This is the right arm of a 200 mm toy robot, which pushes itself off the floor with it. The arm turns loosely on a 2 mm steel shaft. Take the plane of the arm's inner rim as datum, outward positive: the driving sleeve, 4.8 mm across, ends at −2.2 mm, and a retaining cap 5.4 mm across sits on the shaft from 9.0 to 12.8 mm. From the sleeve a 3.2 mm round dog, 5.6 mm off the axis, reaches to +0.6 mm. It must carry the arm round, yet leave it some 40° of free swing. If a child holds the arm, the dog brings 0.29 N m. The hand must reach at least 80 mm from the shaft. Below the shoulder the ankle passes 2.4 mm inside the datum, and the robot's width leaves 19 mm outward. 100,000 a year.

The round dog meets a rib's flat side 5.2 mm from the axis. A held arm therefore puts 0.29 / 0.0052 = 56 N on the dog, so the inside of the shoulder decides the shape. Four ribs cross it like spokes, and they stand 2 mm proud of the rim to meet the dog over 2.6 mm. With four of them the dog has about 44° between one rib and the next. They come close to their short-time limit when the arm is held, which I accept.

The rest is an ABS shell, moulded with 1.2 mm walls and open toward the body, so nothing reaches in toward the ankle. Rounded upper arm, elbow, forearm and fist run into each other, 13 mm thick at most. The fist ends 89 mm from the shaft.

The bore tapers from 2.3 to 2.1 mm, so the arm swings by its own weight. Outside, a recess 4.2 mm deep takes the cap below the surface.

The part in FreeCAD (millimetres):

```python
"""Right arm."""

import math
import FreeCAD as App
import Part
from FreeCAD import Vector

DRAFT = 0.6
PLAY = 0.2
SHAFT = 2
WAIST = (0, 0)
ARM_T = 13
DRUM_T = 12.2
SHOULDER_R, RECESS_R, RECESS_Z, ARM_HUB, ARM_WALL = 14.3, 7.5, 8.8, 2, 1.2
ARM_RIB = [(0, -ARM_HUB), (10, -ARM_HUB), (13.2, 0.4), (15, 0.4), (15, 14), (0, 14)]  # (radius, height)
CREST, CREST_ANGLE = [(9, 5), (13.9, 5), (13.8, 9), (9, 12.7)], 65
UPPER_ARM = ((-5.8, -23), 13.2, 22, -16, 11.8)
ELBOW_AT, ELBOW_R = (-10.4, -43.2), 11.4
FOREARM = ((-0.8, -57.3), 12.5, 20, 35, 11.4)
FIST_AT, FIST_R, FIST_SLOT = (12, -75.8), 12.3, 1.6
SLEEVE_D = 4.6

ORIGIN, X, Z = Vector(0, 0, 0), Vector(1, 0, 0), Vector(0, 0, 1)


def outline(corners):
    """A flat wire through corners (x, y), or (x, y, radius) where they are rounded."""
    ends = []
    for before, (x, y, *radius), after in zip(corners[-1:] + corners[:-1], corners, corners[1:] + corners[:1]):
        at = Vector(x, y, 0)
        back, on = ((Vector(p[0], p[1], 0) - at).normalize() for p in (before, after))
        r = radius[0] if radius else 0
        if r:
            half = back.getAngle(on) / 2
            crest = at + (back + on).normalize() * (r / math.sin(half) - r)
            ends.append((at + back * (r / math.tan(half)), crest, at + on * (r / math.tan(half))))
        else:
            ends.append((at, None, at))
    edges = []
    for (start, crest, end), following in zip(ends, ends[1:] + ends[:1]):
        if crest:
            edges.append(Part.Arc(start, crest, end).toShape())
        if (following[0] - end).Length > 1e-6:
            edges.append(Part.LineSegment(end, following[0]).toShape())
    return Part.Wire(edges)


def rectangle(xs, ys, radius=0):
    return outline([(xs[0], ys[0], radius), (xs[1], ys[0], radius), (xs[1], ys[1], radius), (xs[0], ys[1], radius)])


def about(middle, width):
    return middle - width / 2, middle + width / 2


def upright(corners):
    """A face through corners (radius, height), standing on the XZ plane."""
    face = Part.Face(outline(corners))
    face.rotate(ORIGIN, X, 90)
    return face


def plate(corners):
    """An upright plate, from y = -2 to 2."""
    return upright(corners).translated(Vector(0, -2, 0)).extrude(Vector(0, 4, 0))


def prism(xs, ys, z0, z1, radius=0):
    """A rectangular block from z0 to z1, narrowing by the draft."""
    wires = []
    for z, d in ((z0, 0), (z1, abs(z1 - z0) * math.tan(math.radians(DRAFT)))):
        wire = rectangle((xs[0] + d, xs[1] - d), (ys[0] + d, ys[1] - d), radius - d if radius else 0)
        wires.append(wire.translated(Vector(0, 0, z)))
    return Part.makeLoft(wires, True, True)


def rod(at, d, z0, z1, draft=0):
    """A round bar from z0 to z1, narrowing by the draft."""
    base, way, length = Vector(at[0], at[1], z0), Vector(0, 0, math.copysign(1, z1 - z0)), abs(z1 - z0)
    if draft:
        bar = Part.makeCone(d / 2, d / 2 - length * math.tan(math.radians(draft)), length, base, way)
    else:
        bar = Part.makeCylinder(d / 2, length, base, way)
    return bar.rotated(base, Z, 53)


def turned(profile, at=(0, 0)):
    """The profile (radius, z) revolved about Z."""
    solid = upright(profile).revolve(ORIGIN, Z, 360)
    return solid.rotated(ORIGIN, Z, 53).translated(Vector(at[0], at[1], 0))


def lobe(size, wall=0):
    """A smooth shell's body: it rises with draft from a rounded outline to its crown. With a wall: the room inside."""
    middle, across, along, turn, height = size
    across, along, height, full = across - wall, along - wall, height - wall, 0.71
    spots = [Vector(across, along, 0), Vector(-across, along, 0), Vector(-across, -along, 0), Vector(across, -along, 0)]
    middles = [(a + b) * 0.5 for a, b in zip(spots[-1:] + spots[:-1], spots)]
    lean, crown = height * math.tan(math.radians(2 * DRAFT)) / min(across, along), Vector(0, 0, height)
    faces, rim = [], []
    for start, corner, end in zip(middles, spots, middles[1:] + middles[:1]):
        surface = Part.BezierSurface()
        surface.increase(2, 2)
        for u, (p, weight) in enumerate(((start, 1), (corner, full), (end, 1)), 1):
            for v, pole in enumerate((p, p * (1 - lean) + crown, crown), 1):
                surface.setPole(u, v, pole, weight)
        faces.append(surface.toShape())
        curve = Part.BezierCurve()
        curve.setPoles([start, corner, end])
        curve.setWeight(2, full)
        rim.append(curve.toShape())
    skin = Part.makeCompound(faces + [Part.Face(Part.Wire(rim))])
    skin.sewShape()
    solid = Part.Solid(skin.Shells[0])
    return solid.rotated(ORIGIN, Z, turn).translated(Vector(middle[0], middle[1], 0))


def bore(at, d, z0, z1, lead=0.3, draft=0):
    """A hole from z0 to z1, with a lead-in at z0."""
    way, end = math.copysign(lead, z1 - z0), d / 2 - abs(z1 - z0) * math.tan(math.radians(draft))
    return turned([(0, z0), (d / 2 + lead, z0), (d / 2, z0 + way), (end, z1), (0, z1)], at)


def drum(at, radius, edge, wall=0):
    """Elbow or fist: a flat-topped drum with a blunt edge. With a wall: the room inside."""
    radius, top = radius - wall, DRUM_T - wall
    return turned([(0, 0), (radius, 0), (radius - 0.2, top - edge, 4 - wall), (radius - edge + 0.4, top), (0, top)], at)


def fist_slot(z0, z1, wall=0):
    slot = prism(about(0, FIST_SLOT + 2 * wall), (-16, 0.8 + wall), z0, z1, 0.7 + wall)
    return slot.rotated(ORIGIN, Z, FOREARM[3]).translated(Vector(FIST_AT[0], FIST_AT[1], 0))


def make_right_arm():
    rings = [rod(at, 2 * radius - 0.6, -1, 16, -DRAFT) for at, radius in ((WAIST, SHOULDER_R), (ELBOW_AT, ELBOW_R), (FIST_AT, FIST_R))]
    rib = plate(ARM_RIB).common(prism((-1, 16), about(0, 1.45), 14, -3))
    hollow = turned([(2.3, 0), (SHOULDER_R - ARM_WALL, 0), (SHOULDER_R - 1.4, 7.9, 5), (RECESS_R + 2.4, 10.1), (RECESS_R + 1.3, 10.1), (RECESS_R + 1.1, RECESS_Z - ARM_WALL), (2.5, RECESS_Z - ARM_WALL)])
    ribs = [rib.rotated(ORIGIN, Z, 90 * k) for k in range(4)]

    arm = turned([(0, 0), (SHOULDER_R, 0), (SHOULDER_R - 0.2, 8.6, 9), (RECESS_R + 1.1, ARM_T), (0, ARM_T)])
    crest = plate(CREST).common(prism((0, 16), about(0, 1.4), 5, 14))
    arm = arm.fuse(crest.rotated(ORIGIN, Z, CREST_ANGLE)).removeSplitter()
    arm = arm.fuse([lobe(UPPER_ARM), drum(ELBOW_AT, ELBOW_R, 2.8), lobe(FOREARM), drum(FIST_AT, FIST_R, 3.4)]).removeSplitter()
    for room in (
        hollow.cut(ribs),
        drum(ELBOW_AT, ELBOW_R, 2.4, ARM_WALL),
        drum(FIST_AT, FIST_R, 3, ARM_WALL).cut(fist_slot(14, -1, ARM_WALL)),
        lobe(UPPER_ARM, ARM_WALL).cut(rings),
        lobe(FOREARM, ARM_WALL).cut(rings),
    ):
        arm = arm.cut(room)
    # the ribs stand proud of the rim, for the dog
    arm = arm.fuse([r.common(rod(WAIST, 2 * SHOULDER_R, -3, 0)) for r in ribs]).removeSplitter()
    arm = arm.cut(fist_slot(ARM_T + 1, ARM_WALL))
    arm = arm.cut(rod(WAIST, 2 * RECESS_R, ARM_T + 0.5, RECESS_Z, 1))
    arm = arm.fuse(rod(WAIST, SLEEVE_D - 0.1, 0, -ARM_HUB)).removeSplitter()
    arm = arm.cut(bore(WAIST, SHAFT + 1.6 * PLAY, -ARM_HUB, RECESS_Z, draft=DRAFT))
    return arm.removeSplitter()


result = make_right_arm()
Part.show(result)
```
